- Holds one corner of a flight-control board and keeps rotor vibration of 250 to 630 Hz from its gyro.
- Datum: the flat pad that it stands on, 4.6 mm across.
- A post 2.8 mm thick rises from the pad to 3.9 mm.
- The board is 1.0 mm thick, with its underside at 1.4 mm. Its corner has a 3.7 mm hole, open to the edge through a 2.8 mm slot.
- A canopy tab is screwed down on the post's top, at 3.9 mm, and closes the space from above.
- Clear room round the post: 6.6 mm across.
- The board weighs about 4 g and must not rattle, in a cold garden or above warm electronics.
- 150,000 a year.

Soft from cold to warm means silicone, here a very soft one of 30 Shore 00. It is injected as a liquid. The mould's halves open sideways, and the damper stretches to nearly twice its bore as it is blown off the core.

The shape is a hollow spool. A groove from 1.4 to 2.4 mm takes the board, between lips 5.8 mm across that overlap the hole's edge by 1.05 mm. From each lip's rim a thin web slopes to a ring round the post. The damper squeezes in sideways through the slot, before the board is lowered over the posts.

Every fit is slightly tight, so nothing rattles: the rings' bore is 2.6 mm on a 2.8 mm post, and the waist 3.9 mm in a 3.7 mm hole. Each end stands 0.2 mm proud, so the tab presses the damper from 4.3 mm down to 3.9 mm, or 9 %. Each web gives 0.2 mm, four times what the board's weight takes. The post stops the tab there, however hard the screw is turned. Chamfers in the bore help it over the post. How well it filters the rotors is to be tested.

Plain solid flanges, 4.8 mm across, would miss that task by a simple sum. Silicone of 30 Shore A has a modulus near 1 MPa. The flat ring between the board's 3.7 mm hole and such a flange's rounded rim is 3.1 mm², and the slot takes a quarter of it, so the board would bear on at least 2.3 mm² of each flange, with 1.4 mm of rubber below and 1.5 mm above. That makes 1 × 2.3 × (1/1.4 + 1/1.5) = 3.2 N/mm for each damper, and a tight waist adds to it. On three of them, 4 g would resonate at √(9,600 / 0.004) / 2π = 247 Hz or higher, among the rotors' own frequencies, which it would then amplify. Softer silicone alone is no sure cure. At 30 Shore 00 the modulus is near 0.1 MPa, but the rest of a solid flange shares the load, and its whole 12.8 mm² makes up to 0.1 × 12.8 × (1/1.4 + 1/1.5) = 1.8 N/mm.

So the soft silicone carries the board on the two webs. Once fitted, each is about 13 mm round, 0.27 mm thick and 1.3 mm long, and rises 0.8 mm. Held at both edges, a ring can't widen as it is pressed, so its modulus counts as 0.13 MPa, and along its slope a web has 0.13 × 13 × 0.27 / 1.3 = 0.35 N/mm. Upward the two make 2 × 0.35 × (0.8 / 1.3)² = 0.27 N/mm, and sideways about 0.3 N/mm.

The waist stands 0.18 mm clear of the post, which the end rings alone grip. If it filled the 0.45 mm between post and board, it would add about 0.1 × 2.8 × 1.0 / 0.45 = 0.6 N/mm sideways.

The gyro feels rocking most. With two dampers 18.1 mm either side of the middle of a 26.6 mm square board, that resonates at √(2 × 270 × 18.1² / (0.004 × 26.6² / 12)) / 2π = 138 Hz. Of 250 Hz, 1 / ((250 / 138)² − 1) = 44 % then gets through, and of 630 Hz 5 %. The stiffness is to be measured on cast samples, at the rotors' frequencies, where silicone is stiffer than at rest. From 0.44 N/mm upward, 250 Hz would get through in full.

The model, in build123d:

```python
"""Damper. As moulded, before the canopy's tab presses it on its pad."""

from build123d import *

LEAD_IN = 0.15  # the chamfer at each mouth of the bore
POST_D = 2.8
POST_TOP = 16.9
PAD_TOP = 13.0
BOARD_Z = 14.4
BOARD_T = 1.0
DAMPER_D = 5.8
DAMPER_WAIST = 3.7
DAMPER_SQUEEZE = 0.2
RING = 0.4  # width and height of the end rings, which alone grip the post; the webs are as wide, measured level, and so 0.25 thick
LIP_T = 0.25  # of the lips on the board, and of the waist's wall, which stands clear of the post


def turned(points):
    """A solid of revolution about z from its (radius, z) outline."""
    return Solid.revolve(Face(Wire.make_polygon([(r, 0, z) for r, z in points])), 360, Axis.Z)


low, high, top, r = BOARD_Z - PAD_TOP, BOARD_Z + BOARD_T - PAD_TOP, POST_TOP - PAD_TOP + DAMPER_SQUEEZE, DAMPER_D / 2
bore, waist = (POST_D - DAMPER_SQUEEZE) / 2, (DAMPER_WAIST + DAMPER_SQUEEZE) / 2


def half(end, face):
    """The outside and the inside of one half, as (radius, z) points from its end to the board's face."""
    way = 1 if face > end else -1
    ring, lip = end + way * RING, face - way * LIP_T
    return ([(bore + LEAD_IN, end), (bore + RING, end), (bore + RING, ring), (r, lip), (r, face), (waist, face)],
            [(bore, end + way * LEAD_IN), (bore, ring), (r - RING, lip), (waist - LIP_T, lip)])


(lower_out, lower_in), (upper_out, upper_in) = half(-DAMPER_SQUEEZE, low), half(top, high)
with BuildPart() as part:
    add(turned(lower_out + upper_out[::-1] + upper_in + lower_in[::-1]))

result = part.part
```
